A small centrifugal blower needs a mouth that leads air smoothly into its wheel and also covers the hole through which the wheel was put in.

Distances run inward from the outer face of the blower's side plate, on the shaft's axis. The plate is 2 thick with a 166 hole; four M4 threads sit on a 180 mm circle. The wheel's eye is 134 in diameter and starts 13.5 in. It turns at 2100 rpm and may wander a millimetre or so. A flat finger guard is screwed on over your part with the same screws.

The flow is 385 m³/h. The air is dry, at up to 70 °C, and is filtered after the blower; nobody wipes in here. 300 a year, and cost counts.

Air should turn into the wheel without breaking away, and little should slip back round its rim. The ring is a flange that curves into a short throat of 125 bore, where 385 m³/h flows at 8.7 m/s. The bend has a radius of 11.2 on the air's side.

The throat reaches 15 in, so it enters the wheel's eye by 1.5. Outside it measures 127.4, which leaves 3.3 all round: enough for a wheel that wanders by a millimetre. The flange is 194 across and laps the 166 hole by 14, with four 4.5 holes in the middle of that band.

A round, thin-walled shape at 300 a year suits spinning, which needs only a mandrel. Mild steel DC01, 1.2 thick, spins easily. With zinc on it, it is good enough for dry air ahead of the filter, and cheaper than stainless.

The part in OpenSCAD (millimetres):

```openscad
// Inlet ring.

$fn = 360;

SKIN = 1.2;
CLEAR_4 = 4.5;  // clearance hole
INLET_D = 125;
INLET_L = 15;
INLET_R = 10;
INLET_FLANGE_D = 194;
INLET_FIX_R = 90;

throat = INLET_D / 2 + SKIN;
eps = 0.1;

function arc(centre, r, from, to, steps = 32) =
    [for (i = [0 : steps])
        let (a = from + (to - from) * i / steps)
        centre + r * [cos(a), sin(a)]];

// The section of the spun sheet: flange, bend and throat.
module section() {
    bend = [throat + INLET_R, INLET_R];
    polygon(concat(
        [[INLET_FLANGE_D / 2, 0]],
        arc(bend, INLET_R, 270, 180),
        [[throat, INLET_L], [throat - SKIN, INLET_L]],
        arc(bend, INLET_R + SKIN, 180, 270),
        [[INLET_FLANGE_D / 2, -SKIN]]
    ));
}

module around(radius, angles = [45, 135, 225, 315]) {
    for (a = angles)
        translate([radius * cos(a), radius * sin(a), 0])
            children();
}

difference() {
    rotate_extrude() section();
    around(INLET_FIX_R)
        translate([0, 0, -SKIN - eps])
            cylinder(d = CLEAR_4, h = SKIN + 2 * eps);
}
```
